This piece joins a servo motor to the housing of a ball screw. Zero is the housing's rear face, on the screw's axis.

The motor's face must stand at 14 mm. It has a 50 mm pilot, 3 high, four M5 screws on a 70 mm circle, and a 14 mm shaft that carries a 30 mm coupling hub. Motor and hub must come out together to the rear.

The housing offers M4 threads at x ±38, z ±12.5 for this piece, and at x ±52, z ±26.5 for tie rods that also pass through it. Two 3 mm dowels at x ±38, z 0 project 4 mm. A tubular cover, 132 x 67 outside, is pressed forward onto your rim by the rods and should take heat from it. A step inside the cover bears on the rim at 4.5 mm, and its lip, 129.6 x 64.6 inside, goes round your flange.

Peak torque is 1.9 N m, and the motor loses about 33 W. Earth must pass through every joint. The housing is painted and the cover anodised, but their joint faces are cut after coating. We need 3,000 yearly.

Heat and earth make this a wide, bare aluminium part. A380 is die-cast and left unpainted, and housing and cover meet it with bare cut faces, so every joint conducts.

The flange is 129 x 64 mm and 5 thick. It covers the housing's face and reaches out under the cover's end. Its rim is milled to 4.5 mm for a flat seat; the middle stays as cast. From the flange rises a 59.5 mm ring with four 10 mm bosses, which brings the motor's face to 14 mm and gives the M5 screws thread through the full depth.

The pilot seat is 3.5 mm deep, so the motor bears on its face and not on the pilot. Behind it a 36 mm bore lets the 30 mm hub pass.

One dowel fits a hole. The other fits a slot 1 mm longer, so small errors in their spacing cannot jam the joint. The face toward the housing is milled first. With the part seated on it, motor face, seat, rim and dowel holes are cut in one set-up to keep the shaft in line with the screw.

The model, in CadQuery:

```python
"""Motor mount. y runs from the housing's rear face toward the motor; z = 0 lies 34.5 mm below the screw's axis."""

import math
import cadquery as cq

END_PLATE_T = 12
END_HOUSING_L = 38
BODY_L = 878
MOTOR_HOUSING_L = 86
BODY_Y = END_PLATE_T + END_HOUSING_L
MOTOR_HOUSING_Y = BODY_Y + BODY_L
COVER_Y = MOTOR_HOUSING_Y + MOTOR_HOUSING_L
AXIS_Z = 34.5  # screw and motor
CLEAR = {2: 2.4, 3: 3.4, 4: 4.5, 5: 5.5, 6: 6.6}
DOWEL_FIT = 0.02  # tight in one piece, free in the other
DOWEL_FLOAT = 1  # the second dowel of a pair stands in a slot that is so much longer, and points at the first
SHOULDER_Y = MOTOR_HOUSING_Y + 6  # where the fixed journal begins
JOURNAL_L = 36
DRIVE_L = 15
HUB_L = 11
COUPLING_GAP = 13
COUPLING_Y = SHOULDER_Y + JOURNAL_L + DRIVE_L - HUB_L
MOTOR_PCD, MOTOR_PILOT, MOTOR_PILOT_H = 70, 50, 3
MOTOR_SHAFT_L = 30
MOTOR_BOLT = MOTOR_PCD / 2 * math.cos(math.radians(45))
MOTOR_BOLTS = [(s * MOTOR_BOLT, t * MOTOR_BOLT) for s in (1, -1) for t in (-1, 1)]  # from the axis
MOTOR_Y = COUPLING_Y + HUB_L + COUPLING_GAP + MOTOR_SHAFT_L
CAST_R = 0.8
LEAD_IN = 0.5  # chamfer of a machined seat
MOUNT_W, MOUNT_H, MOUNT_R, MOUNT_BORE = 129, 64, 5.2, 36
MOUNT_PAD_W, MOUNT_PAD_H, MOUNT_PAD_R = 88, 61, 12  # stays as cast; round it the flange is milled down to the rim
MOUNT_SEAT = MOTOR_PILOT_H + 0.5
MOUNT_T, MOUNT_FLANGE, MOUNT_RIM = MOTOR_Y - COVER_Y, 5, 4.5
MOUNT_RING_D, MOUNT_BOSS_D, MOUNT_NECK = 59.5, 10, 8
MOUNT_BOLT_X, MOUNT_BOLT_Z = 38, 12.5
MOUNT_BOLTS = [(s * MOUNT_BOLT_X, t * MOUNT_BOLT_Z) for s in (1, -1) for t in (-1, 1)]
MOUNT_PIN_D = 3
MOUNT_PINS = [(s * MOUNT_BOLT_X, 0) for s in (1, -1)]
REBATE_PLAY = 0.3  # round the mount's flange
REBATE = (MOUNT_W + 2 * REBATE_PLAY, MOUNT_H + 2 * REBATE_PLAY, MOUNT_R + REBATE_PLAY)
TIE_X, TIE_Z = 52, 26.5  # tie rods, from the axis
TIES = [(s * TIE_X, t * TIE_Z) for s in (1, -1) for t in (-1, 1)]


def across(y):
    """The plane of a section at y, centred on the axis; it looks toward the housing, along -y."""
    return cq.Workplane("XZ", origin=(0, y, AXIS_Z))


def pad(w, h, radius):
    return cq.Sketch().rect(w, h).vertices().fillet(radius)


def inside_corners(y):
    """The edges along which the ring and its bosses, or the wall of the pocket inside, meet the floor at y."""
    return cq.selectors.BoxSelector((-31, y - 0.01, AXIS_Z - 31), (31, y + 0.01, AXIS_Z + 31))


def cone(d0, d1, y0, y1):
    """A tapered core along y: d0 across at y0, d1 at y1."""
    way = cq.Vector(0, 1 if y1 > y0 else -1, 0)
    return cq.Solid.makeCone(d0 / 2, d1 / 2, abs(y1 - y0), cq.Vector(0, y0, AXIS_Z), way)


def crown(y, inset):
    """The outline at y of the ring with its four bosses, set in all round by the draft."""
    ring, boss = MOUNT_RING_D / 2 - inset, MOUNT_BOSS_D / 2 - inset
    neck, radius = MOUNT_NECK / 2 - inset, 1.2 + inset
    reach = MOTOR_PCD / 2
    # centres of the fillets beside a neck: at the ring and at the boss
    v = neck + radius
    u_ring = math.sqrt((ring + radius) ** 2 - v**2)
    du_boss = math.sqrt((boss + radius) ** 2 - v**2)
    u_boss = reach - du_boss
    k_ring, k_boss = ring / (ring + radius), boss / (boss + radius)

    def at(u, w, angle):
        c, s = math.cos(math.radians(angle)), math.sin(math.radians(angle))
        return (u * c - w * s, u * s + w * c)

    wire = cq.Workplane("ZX", origin=(0, y, AXIS_Z)).moveTo(*at(u_ring * k_ring, v * k_ring, -45))
    for a in (45, 135, 225, 315):
        wire = (
            wire.threePointArc(at(ring, 0, a - 45), at(u_ring * k_ring, -v * k_ring, a))
            .tangentArcPoint(at(u_ring, -neck, a), relative=False)
            .lineTo(*at(u_boss, -neck, a))
            .tangentArcPoint(at(reach - du_boss * k_boss, -v * k_boss, a), relative=False)
            .threePointArc(at(reach + boss, 0, a), at(reach - du_boss * k_boss, v * k_boss, a))
            .tangentArcPoint(at(u_boss, neck, a), relative=False)
            .lineTo(*at(u_ring, neck, a))
            .tangentArcPoint(at(u_ring * k_ring, v * k_ring, a), relative=False)
        )
    return wire.close().val()


def motor_mount_casting():
    """A flange, and behind it a ring with four bosses for the motor."""
    flange = across(MOUNT_FLANGE).placeSketch(pad(MOUNT_W, MOUNT_H, MOUNT_R)).extrude(MOUNT_FLANGE, taper=2)
    inset = (MOUNT_T - MOUNT_FLANGE) * math.tan(math.radians(1.6))
    ring = cq.Solid.makeLoft([crown(MOUNT_FLANGE, 0), crown(MOUNT_T, inset)], True)
    return (
        flange.union(cq.Workplane(obj=ring))
        .edges(inside_corners(MOUNT_FLANGE))
        .fillet(0.6)
        .cut(cq.Workplane(obj=cone(MOTOR_PILOT - 0.8, MOTOR_PILOT - 1.8, MOUNT_T, MOUNT_FLANGE - 1)))
        .edges(inside_corners(MOUNT_FLANGE - 1))
        .fillet(CAST_R)
        .cut(cq.Workplane(obj=cone(MOUNT_BORE, MOUNT_BORE + 1, 0, MOUNT_FLANGE - 1)))
    )


mount = motor_mount_casting()

# servo 60 input
mount = (
    mount.cut(across(MOUNT_T).circle(MOTOR_PILOT / 2).extrude(MOUNT_SEAT))
    .edges(cq.selectors.BoxSelector((-1, MOUNT_T - 0.01, AXIS_Z - 1), (1, MOUNT_T + 0.01, AXIS_Z + 1)))
    .chamfer(LEAD_IN)
)
mount = mount.cut(across(MOUNT_T).pushPoints(MOTOR_BOLTS).circle(5 / 2).extrude(MOUNT_T))

# the rim, for the cover's step and the tie rods
rim = (
    across(MOUNT_FLANGE)
    .placeSketch(pad(*REBATE))
    .extrude(MOUNT_FLANGE - MOUNT_RIM)
    .cut(
        across(MOUNT_FLANGE)
        .placeSketch(pad(MOUNT_PAD_W, MOUNT_PAD_H, MOUNT_PAD_R))
        .extrude(MOUNT_FLANGE - MOUNT_RIM)
    )
)
mount = mount.cut(rim)
mount = mount.cut(across(MOUNT_FLANGE).pushPoints(MOUNT_BOLTS + TIES).circle(CLEAR[4] / 2).extrude(MOUNT_FLANGE))

# a hole for the first of two dowels and a slot for the second
pin_d = MOUNT_PIN_D + DOWEL_FIT
mount = mount.cut(across(MOUNT_FLANGE).pushPoints(MOUNT_PINS[:1]).circle(pin_d / 2).extrude(MOUNT_FLANGE))
mount = mount.cut(
    across(MOUNT_FLANGE).pushPoints(MOUNT_PINS[1:]).slot2D(pin_d + DOWEL_FLOAT, pin_d).extrude(MOUNT_FLANGE)
)

result = mount
```
